Each motor must carry its ratings, serial number and wiring data where a fitter can read them with the motor installed. The place is one side of the rear bearing housing, a painted aluminium face. It is 35 mm long along the shaft and 75 mm high, with its upper and lower edges rounded to 1.5 mm; joints with the stator's end plate in front and the brake housing behind bound the other two sides.

The face may reach 125 °C, and cleaning fluid and oil mist get on it. The data must stay legible and in place for the motor's life, and must not hold the joints together or stand out more than 0.5 mm from the face. 3,000 a year, each with its own number.

Every motor has its own number, so the data is printed rather than cast in. Self-adhesive polyester takes print, resists oil and bears the heat of this wall; paper would soak up oil. The adhesive has to be a grade for 125 °C.

The label is 32 x 70 mm and uses nearly the whole face, for the largest print. Along the shaft it stays 1.5 mm clear of each joint, so either joint can be parted without cutting it. In height it ends 2.5 mm from the edges and lies wholly on the flat, since a label bent over a rounded edge starts to lift there.

Corners rounded to 1 mm give a cloth less to catch. At 0.2 mm thick it stays well within the 0.5 mm allowed. A steel-rule die cuts the plain outline.

The part in CadQuery (millimetres):

```python
"""Rating label."""

import cadquery as cq

LABEL_W, LABEL_H, LABEL_T = 32, 70, 0.2

result = (
    cq.Workplane("XY")
    .box(LABEL_W, LABEL_H, LABEL_T, centered=(True, True, False))
    .edges("|Z")
    .fillet(1)
)
```
